Wanted: the short shaft that drives and carries one wheel of a 33 kg robot with 7.5 kg on its tray. Measure outward from the inner face of the inner bearing.

- Two ball bearings with 12 mm bores sit at 0 to 8 and 18 to 26 mm. Their inner rings turn with the shaft and must not creep on it.
- Loose 10 mm spacers fill 8 to 18 and 26 to 36 mm.
- The wheel sits at 36 to 68 mm. It has a 12 mm bore with a 4 mm keyway and comes off outward.
- A coupling hub with a 10 mm bore and a 3 mm keyway sits at -15 to -5 mm. The gearhead's shaft ends at -22 mm.
- Inboard of the bearings the housing is 24 mm wide inside from -4 to 0 mm, and 30 mm before that.
- Peak torque is 2.9 N m. The wheel's load is 107 N at 52 mm.
- Mop water reaches the wheel's end. 400 a year.

C45 bar, turned from both ends, gives a shaft 85 mm long with a step for each neighbour.

A collar, 16 mm across and 4 mm long, stops the inner bearing. Rings, spacers and wheel stack up against it, and a screw in the outer end's M5 thread clamps them all. The shaft ends 1 mm inside the wheel's outer face, so the washer presses on the wheel and not on the shaft.

The bearing journal is 12.005 mm, tight in the turning rings. Beyond it the shaft drops to 11.97 mm, so the wheel slides on. The coupling's end is 10 mm.

Torque goes through two milled keyseats, 3 x 10 and 4 x 14 mm, so the end screw carries none. Bending is greatest at the outer bearing: 107 N x 30 mm on a 12 mm section makes 19 MPa. The shaft is blackened, but that alone does not keep mop water from rusting it, and the wheel could rust fast to its seat. So before the spacer and the wheel go on, the shaft is coated with water-resistant grease from the outer bearing to its end, keyseat included. The M5 thread stays free of grease for its thread-locker.

CAD program (CadQuery, mm):

```python
"""Axle, along z from the middle of the robot, with the wheel's end up. The inner face of the inner bearing, the brief's datum, is at z = 178."""

import cadquery as cq

LEAD_IN = 0.5
SHAFT_D = 10
BEARING = (12, 28, 8)
JOURNAL_PRESS = 0.005
BEARING_X = 178
SPACER_D = 16
SPACER_L = 10
OUTER_BEARING_X = BEARING_X + BEARING[2] + SPACER_L
CLIP_X = OUTER_BEARING_X + BEARING[2]
AXLE_X, COLLAR_L = (160, 245), 4
KEYS = {"inner": (3, 10, 166.5, SHAFT_D, 1.8), "outer": (4, 14, 234, BEARING[0], 2.5)}  # DIN 6885: width, length, middle, shaft, depth of the seat
HUB_BORE = BEARING[0]
HUB_PLAY = 0.03


def lathed(*outline):
    """A round piece along z from its half section, as (diameter, z)."""
    return cq.Workplane("XZ").polyline([(d / 2, z) for d, z in outline]).close().revolve(360, (0, 0, 0), (0, 1, 0))


def tap_depth(size):
    return 3 * size


def make_key(which):
    """A round-ended parallel key where it lies in the axle, on the +x side."""
    width, length, middle, shaft, depth = KEYS[which]
    return cq.Workplane("YZ").workplane(offset=shaft / 2 - depth).center(0, middle).slot2D(length, width, 90).extrude(width)


# Blackened; at assembly, water-resistant grease goes on from CLIP_X to the end, but not into the M5 thread
c, (start, end), collar, journal = LEAD_IN, AXLE_X, BEARING_X - COLLAR_L, BEARING[0] + JOURNAL_PRESS
axle = (
    lathed((0, start), (SHAFT_D - 2 * c, start), (SHAFT_D, start + c), (SHAFT_D, collar), (SPACER_D, collar), (SPACER_D, BEARING_X), (journal, BEARING_X),
           (journal, CLIP_X), (HUB_BORE - HUB_PLAY, CLIP_X + 1), (HUB_BORE - HUB_PLAY, end - c), (BEARING[0] - 2 * c, end), (0, end))
    .faces(">Z").workplane(origin=(0, 0, end)).hole(5, tap_depth(5))
)
for which in KEYS:
    axle = axle.cut(make_key(which))

result = axle
```
